Behind the left side of a guide robot's base sits an ultrasonic sensor that finds glass doors. This part holds it, and it also joins the two covers that meet just above.
Datum: the middle of the sensor pair on the covers' outer face.
- Two transducers, 16 mm across and 25 mm apart on a level line, stand 12.7 mm out from a board 45 × 20 mm. Their faces should end just below the outer face.
- The lower cover has 16.4 mm holes for them. It ends 19 mm below the datum and 21 mm above it.
- The upper cover starts 0.8 mm higher. Both are 3 mm ABS, slightly curved, and must stay flush.
- The sensor must be replaceable from inside.
- Dry indoor use; 200 a year.

One piece can do both jobs because the seam runs only 21 mm above the sensor. It is 50 mm wide and reaches from 12 mm below the datum to 38 mm above, so about 16 mm of it laps the upper cover. Bonded to both, it keeps them flush.

The lap is about 3.4 mm thick. Round the transducers the piece is deeper and ends 13 mm behind the outer face. The board stops against that back, which sets the transducers' faces 0.3 mm below the surface. The bores are 16.5 mm, a quarter of a millimetre of play all round, so the sensor can be bedded softly and pulled out again.

The front follows the covers' curved inner face with 0.1 mm left for adhesive. Sintered PA12 gives that curve and the step in thickness without a tool.

The model, in build123d:

```python
"""Left sonar holder, drawn in its place on the robot, which faces -x and has its left side at -y; z is the height above the floor.
The datum, the middle of the sensor pair on the covers' outer face, lies at (-66, -230, 254)."""

import functools
import math
from bisect import bisect
from itertools import accumulate
from build123d import *

BODY = (
    (10, -251.5, 255.2, 236, -50, 3.4, 4.4, 0, 0),
    (194, -247, 250.7, 231.5, -50, 3.4, 4.4, 0, 0),
    (214, -246.5, 250, 231, -50, 3.4, 4.4, 0, 0),
    (234, -246, 241.7, 230.5, -50, 3.4, 4.5, 0, 0),
    (254, -245.5, 241, 230, -50, 3.4, 4.5, 0, 0),
    (350, -243, 238.5, 227.5, -50, 3.4, 4.5, 0, 0),
    (376, -242.3, 236.5, 226.5, -53, 3.4, 4.6, 0.3, 1),
    (392, -241.8, 229, 225.5, -56, 3.4, 4.8, 0.6, 3),
    (440, -240.3, 179, 222, -65, 3.5, 4.8, 2, 8),
    (470, -239, 128, 219, -68, 3.7, 3.5, 3, 10),
    (515, -236, 80, 217, -68, 4.0, 2.8, 3, 8),
    (570, -227, 50, 215, -68, 4.4, 2.7, 3, 4),
    (640, -211, 40, 214, -68, 4.6, 2.8, 3, 3),
    (730, -188.5, 42, 213.5, -69, 4.3, 3.1, 3, 3),
    (775, -178, 45, 213, -78, 4.0, 3.4, 3, 3),
    (885, -151, 62, 213, -62, 3.6, 3.9, 3, 3),
    (970, -131, 83, 212, -50, 3.3, 4.2, 3, 3),
    (1050, -112, 110, 211, -38, 2.9, 4.4, 3, 3),
    (1090, -101, 128, 208, -33, 2.8, 4.4, 3, 3),
    (1120, -92, 144, 203, -26, 2.7, 4.4, 3, 3),
    (1165, -70, 174, 193, -10, 2.6, 4.4, 3, 3))
AROUND = 48  # points of a section
HIP_ZONE = (BODY, 222, 500, 32, 180)
WALL = 3  # formed ABS covers
BOND, FIT = 0.1, 0.25  # adhesive under a bonded block; play of a printed piece in its seat
SONAR_Z, SONAR_X, SONAR_PITCH, SONAR_D, SONAR_DEEP = 254, -66, 25, 16, 13
SIDES = (-1, 1)


@functools.cache
def stations(rows):
    """How far each row lies along the profile, and the slopes of its sizes there, which never overshoot."""
    steps = [math.hypot(b[0] - a[0], max(abs(v - u) for u, v in zip(a[2:4], b[2:4]))) for a, b in zip(rows, rows[1:])]
    rates = [[(v - u) / h for u, v in zip(a, b)] for a, b, h in zip(rows, rows[1:], steps)]
    slopes = [[2 * p * q / (p + q) if p * q > 0 else 0 for p, q in zip(a, b)] for a, b in zip(rates, rates[1:])]
    return [0, *accumulate(steps)], [rates[0], *slopes, rates[-1]]


@functools.cache
def row_at(rows, s):
    run, slopes = stations(rows)
    k = min(max(bisect(run, s) - 1, 0), len(rows) - 2)
    h = run[k + 1] - run[k]
    t = (s - run[k]) / h
    return [(1 + 2 * t) * (1 - t) ** 2 * a + t * (1 - t) ** 2 * h * p + t * t * (3 - 2 * t) * b + t * t * (t - 1) * h * q
            for a, b, p, q in zip(rows[k], rows[k + 1], slopes[k], slopes[k + 1])]


def crossing(rising, low, high):
    """Where a rising function passes zero."""
    for _ in range(40):
        middle = (low + high) / 2
        low, high = (middle, high) if rising(middle) < 0 else (low, middle)
    return low


def level(rows, z):
    return crossing(lambda s: row_at(rows, s)[0] - z, 0, stations(rows)[0][-1])


def on_skin(rows, s, turn):
    """A point of the skin; turn 0 is the back, 90 the right side, 180 the front."""
    z, front, back, half, widest, n_front, n_back, taper_front, taper_back = row_at(rows, s)
    c, d = math.cos(math.radians(turn)), math.sin(math.radians(turn))
    n, reach, taper = (n_back, back - widest, taper_back) if c > 0 else (n_front, widest - front, taper_front)
    r = (abs(c) ** n + abs(d) ** n) ** (-1 / n)
    return Vector(widest + reach * r * c, (half - math.tan(math.radians(taper)) * reach * r * abs(c)) * r * d, z)


@functools.cache
def skin_point(rows, s, turn):
    """A point of the skin and the way out there."""
    around = on_skin(rows, s, turn + 0.1) - on_skin(rows, s, turn - 0.1)
    upward = on_skin(rows, s + 1, turn) - on_skin(rows, s - 1, turn)
    return on_skin(rows, s, turn), around.cross(upward).normalized()


def ring(rows, s, depth, start=0, flat=True):
    """A section of the skin, moved inward by depth."""
    points = [p - n * depth for p, n in (skin_point(rows, s, start + 360 * k / AROUND) for k in range(AROUND))]
    if flat:
        z = sum(p.Z for p in points) / AROUND
        points = [Vector(p.X, p.Y, z) for p in points]
    return Wire([Edge.make_spline(points, periodic=True, parameters=list(range(AROUND + 1)))])


@functools.cache
def skin(zone, depth=0):
    """The solid inside a zone of the skin, or inside the surface that lies depth under it."""
    rows, low, high, steps, start = zone
    a, b = level(rows, low), level(rows, high)
    return Solid.make_loft([ring(rows, a + (b - a) * k / steps, depth, start, k in (0, steps)) for k in range(steps + 1)])


def seat(z, turn, rows=BODY):
    """The plane that touches the skin there: its x level, its y up the wall, its z outward."""
    point, way = skin_point(rows, level(rows, z), turn)
    return Plane(point, Vector(0, 0, 1).cross(way), way)


def flank(x, z, side):
    """The plane that touches the right (1) or left (-1) side at x, z."""
    s = level(BODY, z)
    return seat(z, side * crossing(lambda turn: x - on_skin(BODY, s, turn).X, 0, 180))


def outline(corners):
    """A face through corners (u, v), rounded where a third number gives a radius."""
    face = Face(Wire.make_polygon([c[:2] for c in corners]))
    for u, v, *radius in corners:
        if radius:
            face = face.fillet_2d(radius[0], [face.vertices().sort_by_distance((u, v, 0))[0]])
    return face if face.normal_at().Z > 0 else -face


def oblong(u0, u1, v0, v1, radius=None):
    return outline([(u, v, radius) if radius else (u, v) for u, v in ((u0, v0), (u1, v0), (u1, v1), (u0, v1))])


SONARS = [flank(SONAR_X, SONAR_Z, -1), flank(SONAR_X, SONAR_Z, 1), seat(SONAR_Z, 158), seat(SONAR_Z, 202)]


def grid(du, dv, u=0, v=0):
    """The corners of a hole pattern du by dv about (u, v); a pair if one of them is 0."""
    return sorted({(u + a * du / 2, v + b * dv / 2) for a in SIDES for b in SIDES})


def sonar_holder(wall):
    """Laps the seam of the lower and the upper cover; the sonar's board stops on its back."""
    with BuildPart() as holder:
        with BuildSketch(wall.offset(-6.5)):
            add(oblong(-25, 25, -12, 38, 4))
        extrude(amount=10)
        with BuildSketch(wall.offset(-SONAR_DEEP)):
            add(oblong(-25, 25, -12, 12, 4))
        extrude(amount=10)
        with Locations(wall):
            with Locations(*grid(SONAR_PITCH, 0)):
                Hole(SONAR_D / 2 + FIT)
        add(skin(HIP_ZONE, WALL + BOND), mode=Mode.INTERSECT)
    return holder.part


@functools.cache
def make_left_sonar_holder():
    return sonar_holder(SONARS[0])


result = make_left_sonar_holder()
```
